A USB socket sits inside the side wall of a carousel's tray, where hands load samples, and its lead needs covering until it goes down through the deck. Measure from the wall's inner face and the deck's top. The socket's axis is 12 mm up, its body, 12.4 mm wide and 11.4 mm high, stands 16 mm in from the wall, and its flange is 38 mm long, 10 mm high and 3 mm thick. The lead is 3 mm thick and leaves the body's underside. Its 10 mm hole is 12.7 mm from the wall, on the socket's centreline. The deck, 2.3 mm thick, has two 3.4 mm holes 18.7 mm from the wall, 23 mm either side of that line. Wall and deck meet in an inside radius of 2.5 mm. The turning samples stay at least 40 mm from the wall here. We need 40 a year, for indoor use.

The cover carries no load, so a printed ASA shell with 1.6 mm walls will do. It is 54 mm long, 22.4 mm deep and 21 mm high, open toward the wall and the deck, which leaves room for the flange and for the lead. The lead goes down from the socket into its hole and bends only below the deck.

Both screws come from under the deck, so no head shows. They are 2.9 mm tapping screws in 2.3 mm holes, 9 mm deep, in solid bosses at the two inner corners, where they miss the socket. A 2.5 mm chamfer along the foot clears the tray's bend, and 0.3 mm is left at the wall. The shell prints roof down, so the roof needs no support. Its top edges have a 1.6 mm chamfer, which prints cleanly from the bed.

CAD program (build123d, mm):

```python
"""Socket housing. Covers the USB socket and its lead, which goes down through the deck.
x and y count from the carousel's axis, z from the deck's top. The wall's inner face is at x = 175.72, the socket's centreline at y = 145."""

import math
from build123d import *

UP = (0, 0, 1)
DOWN = (0, 0, -1)


def grid(xs, ys, zs):
    return [(x, y, z) for x in xs for y in ys for z in zs]


SHEET, BEND_R = 2.28, 2.5
TRAY_HALF = 178
CHEEK_IN = TRAY_HALF - SHEET
HOUSING_X, HOUSING_Y, HOUSING_H, HOUSING_WALL = 153, (118, 172), 21, 1.6
HOUSING_SCREWS = grid((157,), (122, 168), (0,))


def outline(points, plane=Plane.XY):
    """A face through (x, y) or (x, y, corner radius) points."""
    corners, ends = [Vector(p[0], p[1]) for p in points], []
    for k, (point, corner) in enumerate(zip(points, corners)):
        radius = point[2] if len(point) > 2 else 0
        before, after = (corners[k - 1] - corner).normalized(), (corners[(k + 1) % len(corners)] - corner).normalized()
        half = math.radians(before.get_angle(after)) / 2
        back = radius / math.tan(half) if radius else 0
        middle = corner + (before + after).normalized() * (radius / math.sin(half) - radius) if radius else None
        ends.append((corner + before * back, middle, corner + after * back))
    with BuildSketch(plane) as face:
        with BuildLine():
            for k, (start, middle, end) in enumerate(ends):
                if (start - ends[k - 1][2]).length > 1e-6:
                    Line(ends[k - 1][2], start)
                if middle is not None:
                    ThreePointArc(start, middle, end)
        make_face()
    return face.sketch


def rectangle(x0, x1, y0, y1, radius=0, plane=Plane.XY):
    return outline([(x0, y0, radius), (x1, y0, radius), (x1, y1, radius), (x0, y1, radius)], plane)


def block(xs, ys, zs, mode=Mode.ADD):
    extrude(rectangle(*xs, *ys, plane=Plane.XY.offset(min(zs))), abs(zs[1] - zs[0]), dir=UP, mode=mode)


def turn(profile, mode=Mode.ADD):
    """Revolves (radius, z) points about the z axis."""
    revolve(outline(profile, Plane.XZ), Axis.Z, mode=mode)


def facing(way, points, frame=Location()):
    return [frame * Plane(point, z_dir=way).location for point in points]


def holes(shape, way, points):
    """Sinks a hole of this shape at each point of the face that looks this way."""
    with BuildPart() as tool:
        turn([(0, 0), *shape, (0, shape[-1][1])] if shape[-1][0] else [(0, 0), *shape])
    with Locations(*facing(way, points)):
        add(tool.part, mode=Mode.SUBTRACT)


def plain(diameter, depth):
    return [(diameter / 2, 0), (diameter / 2, -depth)]


(front, rear), edge, ((x, near, _), (_, far, _)), boss = HOUSING_Y, CHEEK_IN - 0.3, HOUSING_SCREWS, 3.5
with BuildPart() as housing:
    extrude(outline([(edge, front), (edge, rear), (HOUSING_X, rear, 5), (HOUSING_X, front, 5)]), HOUSING_H, dir=UP)
    chamfer(housing.edges().group_by(Axis.Z)[-1].filter_by_position(Axis.X, 0, edge - 1), HOUSING_WALL)
    chamfer(housing.edges().group_by(Axis.Z)[0].group_by(Axis.X)[-1], BEND_R)
    block((HOUSING_X + HOUSING_WALL, edge), (near + boss, far - boss), (0, HOUSING_H - HOUSING_WALL), Mode.SUBTRACT)
    block((x + boss, edge), (front + HOUSING_WALL, rear - HOUSING_WALL), (0, HOUSING_H - HOUSING_WALL), Mode.SUBTRACT)
    holes(plain(2.3, 9), DOWN, HOUSING_SCREWS)

result = housing.part
```
